A welding head of about 40 kg hangs on an arm, its weight 400 mm in front of a slide's carriage. This plate joins the two; one is needed per machine, 40 a year. From the arm's axis as the datum, a 70 mm steel socket meets the front face, with a rib above it that reaches 130 mm up. Behind lies an insulating sheet, 160 mm wide and 110 high. Four screws at 76 x 76 mm pass through insulating bushes 13.9 mm in outside diameter, with 22 mm collars. The plate is at welding voltage and must not touch screws or carriage.

The head pulls on the plate with 40 x 9.81 x 0.4 = 157 N m, so the rib above the socket needs a long foot. The plate therefore reaches 135 mm up but only 55 mm down, where it ends with the insulating sheet.

It is 160 mm wide over the sheet and tapers to 80 mm at the top, where only the rib needs it. The corners have 8 mm radii.

S235 is easy to weld to socket and rib, and the outline and four 12 mm pilot holes are laser-cut together. The bushes have only 0.1 mm of play, less than a laser holds through 15 mm of steel, so the pilot holes are then drilled out to 14 mm. The four 14 mm holes take the bushes, so no screw touches the live plate. At 15 mm thick the plate gives each bush a long seat. The upper screws see under 1 kN each, so strength does not set the thickness.

The part in CadQuery (millimetres):

```python
"""Socket flange."""

import cadquery as cq

SLIDE_W = 160
SLIDE_SCREWS = 76
FLANGE_T = 15
FLANGE_UP = 135
FLANGE_DOWN = 55
TOP_HAT = (14, 22, 3)


def mirrored(points):
    """An outline from its right half."""
    return [*points, *((-x, y) for x, y in reversed(points))]


plate = (
    cq.Workplane("XY")
    .polyline(mirrored([(SLIDE_W / 2, -FLANGE_DOWN), (SLIDE_W / 2, FLANGE_DOWN), (SLIDE_W / 4, FLANGE_UP)]))
    .close()
    .extrude(FLANGE_T)
    .edges("|Z")
    .fillet(8)
    .faces(">Z")
    .workplane(origin=(0, 0, FLANGE_T))
    .rarray(SLIDE_SCREWS, SLIDE_SCREWS, 2, 2)
    .hole(TOP_HAT[0])
)

result = plate
```
